Upper rear body panel of a cleaning robot; it hides mast and tanks. x ahead and y left from the body's widest line, z from the floor.

- Outer surface: half width 284 and reach back 301 at z = 745; 238 and 276 at z = 1,020.
- Edges: front panel at x = 0; rear panel, 3.5 thick, along a seam rising from z = 600 at the side to 860 at the back; above, a ring 3 thick with its top on a plane through z = 940 at x = 0, rising 0.29 per mm backward. Seams must align and shed splashes.
- Mast: back face at x = −243, tapped M4 at y = ±20, z = 945.
- A block covers the back from z = 920 to 1,000. Its two 15 mm posts pass at y = ±20, z = 984, and a lead at z = 950.
- Rubber fill port, 144 × 46, bonded on at z = 894.
- Handle tubes of 25 leave sideways at x = −197, z = 964. They move under load and must not touch.
- 2,000 a year.

A curved, visible panel with seats and laps, 2,000 times a year, is an injection moulding: ABS, 3 mm thick, painted.

Two screws hold it. They sit in cups that reach in to the mast, where the block hides them. The front and lower edges are held by laps. At the front a lip 1.5 thick slides 5 mm under the next panel; along the rear seam, tongues 2.5 thick lie under the neighbour, except across the middle of the back. They keep the surfaces level and stop a splash that comes straight at them. But laps alone do not shed splashes: the tongues point down behind the rear panel and would lead inside the water that runs down this one, across the middle of the back some 180 mm of the seam would be an open slit of 0.6, above electronics on the mast, and the top edge has no lap at all. So both edges lie 0.6 from their neighbours, and a strip of closed-cell foam, 3 wide and 1 thick, is glued along the whole of each. It is squeezed to 0.6 as this panel, and then the rear one, is pushed on from behind. M4 screws in holes of 5 let each panel sag by 0.5, which can open a seam by more than the 0.4 that the foam gives. So each panel must be pressed up against its strip while its screws are tightened.

Along the tongues the edge is also solid, 6.7 thick. That is over twice the wall, and at a width of 7 it would sink visibly under the paint. So LAP_ROOT is 2.3, which leaves a root about 3 wide, no more than the wall.

The fill opening is a slot of 128 × 30, which leaves 8 mm all round to bond the rubber port. The block's posts pass through holes of 18, and its lead through one of 10, drilled where the sprue was.

The tubes pass through holes of 30, with 2.5 mm all round, to send the handle's force to the frame. Holes of 26, with 0.5 all round, are too tight: the M4 screws alone let the panel shift by 0.5 in their holes of 5, and moulding and welded frame can add about 1.5, so the tubes could touch. Of the 2.5, these two leave 0.5 for the handle's movement under load. These holes face sideways, so the mould has a slide for each. A gap of 2.5 would let splashes in, so a sheet of soft rubber, 1 thick and with a hole of 22, is glued to the panel's inside behind each; it hugs the tube, and is too soft to pass the handle's force to the panel.

The foam strips and the rubber sheets are pieces of their own, so the model below leaves them out.

CAD program (build123d, mm):

```python
"""Rear top shell."""

import math
from functools import cache
from build123d import *

SIDES = (1, -1)  # left, right
AHEAD = (1, 0, 0)
BACK = (-1, 0, 0)
SHELL_HOLE = 5  # for M4 into the welded frame
WALL = 3
GAP = 0.4
DRAFT = 1
LAP, LAP_ROOT, LAP_SEAT, LAP_BACK = 7, 2.3, 4.2, 6.7  # a shell's edge reaches under its neighbour: how far and its root, each as a shift of the seam along both x and z, and the depths of its two faces
LIP, LIP_SEAT, LIP_FOOT, LAP_FROM = 5, 1.3, 640, 90  # the half lap at the crease, and the y at which the rear laps start
HEM = 193  # lower edge of the body
STATIONS = [(HEM, 335, 350, 316), (470, 326, 327, 307), (745, 301, 282, 284), (1020, 276, 212, 238)]  # z, reach back, reach ahead, half width
CREASE = math.tan(math.radians(2))
SEAM = [(185, 175), (137, 350), (41, 550), (-74, 700), (-187, 800), (-320, 882)]  # x, z of the seam that this panel's lower edge follows
RIM_Z, RIM_SLOPE = 940, 0.29
DOOR_TOP = 577
TOP_CUPS = [(s * 20, 945) for s in SIDES]
PORT_Z, PORT_SIZE = 894, (144, 46)
HANDLE_D = 25
HANDLE = Plane((-197, 0, 964), x_dir=(1, 0, -0.22), z_dir=(0.22, 0, 1))
BLOCK_POSTS = [(s * 20, 984) for s in SIDES]
MODE_BUTTON = (-309, 0, 950)
MODE_LEAD = 10
REAR_MAST_X = -243


def rounded(*corners):
    """A flat outline through corners (x, y) or (x, y, radius)."""
    spots, ends, edges = [Vector(c[0], c[1]) for c in corners], [], []
    for k, (corner, here) in enumerate(zip(corners, spots)):
        before, after = (spots[k - 1] - here).normalized(), (spots[(k + 1) % len(spots)] - here).normalized()
        setback = corner[2] / math.tan(math.acos(before.dot(after)) / 2) if len(corner) > 2 else 0
        ends.append((here + before * setback, here + after * setback, -before))
    for k, (start, end, heading) in enumerate(ends):
        if (ends[k - 1][1] - start).length > 1e-6:
            edges.append(Edge.make_line(ends[k - 1][1], start))
        if (end - start).length > 1e-6:
            edges.append(Edge.make_tangent_arc(start, heading, end))
    face = Face(Wire(edges))
    return face if face.normal_at().Z > 0 else -face


def facing(x, y=0, z=0):
    """The plane across the robot at x: its x is the robot's y, its y is up."""
    return Plane((x, y, z), x_dir=(0, 1, 0), z_dir=AHEAD)


def lengthwise(y):
    """The plane along the robot at y: its x is the robot's x, its y is up; it extrudes toward -y."""
    return Plane.XZ.offset(-y)


def slab(face, plane, depth):
    return Solid.extrude(plane * face, plane.z_dir * depth)


def rod(point, way, diameter, length, draft=0):
    """A round pin from point along way; with draft it widens as it goes."""
    plane = Plane(tuple(point), z_dir=tuple(way))
    if draft:
        return Solid.make_cone(diameter / 2, diameter / 2 + length * math.tan(math.radians(draft)), length, plane)
    return Solid.make_cylinder(diameter / 2, length, plane)


def block(x, y, z):
    return Solid.make_box(abs(x[1] - x[0]), abs(y[1] - y[0]), abs(z[1] - z[0]), Plane((min(x), min(y), min(z))))


def cup(seat, way, length, hole=SHELL_HOLE):
    """A moulded screw cup that stands on seat and opens that way: its outside, its bore and its hole."""
    floor = Vector(seat) + Vector(way) * WALL
    return rod(seat, way, 15, length, DRAFT), rod(floor, way, 10, length + 20, DRAFT), rod(Vector(seat) - Vector(way), way, hole, WALL + 2)


def girth(z):
    """Reach back, reach ahead and half width at height z, on a smooth curve through the stations."""
    weights = [math.prod((z - other[0]) / (row[0] - other[0]) for other in STATIONS if other is not row) for row in STATIONS]
    return [sum(w * row[k] for w, row in zip(weights, STATIONS)) for k in (1, 2, 3)]


def oval_point(side, turn, z, reach, half):
    """A point of a half oval that leans in from the crease; turn runs from the left side (0) to the right (pi)."""
    s = math.sin(turn)
    return Vector(side * reach * s, (half - CREASE * reach * s * (1 - s)) * math.cos(turn), z)


def skin(side, turn, z, inset=0, swell=0):
    back, ahead, half = girth(z)
    return oval_point(side, turn, z, (ahead if side > 0 else back + swell) - inset, half - inset)


def door_depth(z):
    return 2 + 8 * (z - HEM) / (DOOR_TOP - HEM)


def half_section(point, inset):
    """A section through point(turn), which runs on a little past the crease and is closed straight across."""
    past = 0.03 + 0.003 * abs(inset)
    points = [point(-past + (math.pi + 2 * past) * k / 16) for k in range(17)]
    return Wire([Edge.make_spline(points, parameters=list(range(17))), Edge.make_line(points[-1], points[0])])


@cache
def half_body(side, inset=0, sunk=False):
    """The front (1) or rear (-1) half of the body; sunk: set in further by door_depth, which this panel does not use."""
    heights = [160 - inset + k * (880 + 2 * inset) / 6 for k in range(7)]
    return Solid.make_loft([half_section(lambda t: skin(side, t, z, inset + sunk * door_depth(z)), inset + 10 * sunk) for z in heights])


def black_zone(grow):
    """All that lies behind and below the seam."""
    line = [Vector(x + grow, z + grow) for x, z in SEAM]
    corners = [line[-1], Vector(-450, line[-1].Y), Vector(-450, 0), Vector(line[0].X, 0), line[0]]
    return slab(Face(Wire([Edge.make_spline(line), *Wire.make_polygon(corners, close=False).edges()])), lengthwise(400), 800)


def under_rim(x0, x1):
    """The room between the hem and the top ring, from x0 to x1."""
    top = lambda x: RIM_Z - RIM_SLOPE * x - WALL * math.hypot(1, RIM_SLOPE) - 0.6  # for the foam strip
    return slab(rounded((x0, HEM), (x1, HEM), (x1, top(x1)), (x0, top(x0))), lengthwise(390), 780)


@cache
def rear_top_blank():
    cups = [cup((REAR_MAST_X, y, z), BACK, 60) for y, z in TOP_CUPS]
    middle = slab(rounded((-400, 20 - LAP_FROM), (-200, -LAP_FROM - 10), (-200, LAP_FROM + 10), (-400, LAP_FROM - 20)), Plane.XY.offset(500), 500)
    lap = black_zone(LAP_ROOT / 2).cut(black_zone(-LAP)).intersect(block((-390, -GAP / 2), (-380, 380), (510, 990))).solid().cut(middle)
    root = black_zone(LAP_ROOT).intersect(block((-395, 2), (-385, 385), (505, 995))).solid().cut(middle)
    with BuildPart() as shell:
        add(half_body(-1))
        add(under_rim(-400, -GAP / 2).cut(black_zone(GAP / 2)), mode=Mode.INTERSECT)
        add([half_body(-1, LAP_SEAT).intersect(side).solid() for side in lap.solids()])
        add(half_body(1, LIP_SEAT + 0.2).intersect(block((-2, LIP), (-330, 330), (LIP_FOOT, RIM_Z - 8))))
        add(half_body(-1, WALL).cut(root).fuse(half_body(-1, LAP_BACK)).cut(*[c[0] for c in cups]), mode=Mode.SUBTRACT)
        for _, bore, hole in cups:
            add(bore.fuse(hole), mode=Mode.SUBTRACT)
        with BuildSketch(facing(-255)):
            with Locations((0, PORT_Z)):
                SlotOverall(PORT_SIZE[0] - 16, PORT_SIZE[1] - 16)
            with Locations(*BLOCK_POSTS):
                Circle(9)
        extrude(amount=-60, mode=Mode.SUBTRACT)
    return shell.part


def handle_hole(side):
    return rod((HANDLE.origin.X, side * 140, HANDLE.origin.Z), (0, side, 0), HANDLE_D + 5, 220)  # a rubber sheet behind it seals the gap


with BuildPart() as shell:
    add(rear_top_blank())
    add([handle_hole(s) for s in SIDES] + [rod(MODE_BUTTON, AHEAD, MODE_LEAD, 40)], mode=Mode.SUBTRACT)

result = shell.part
```
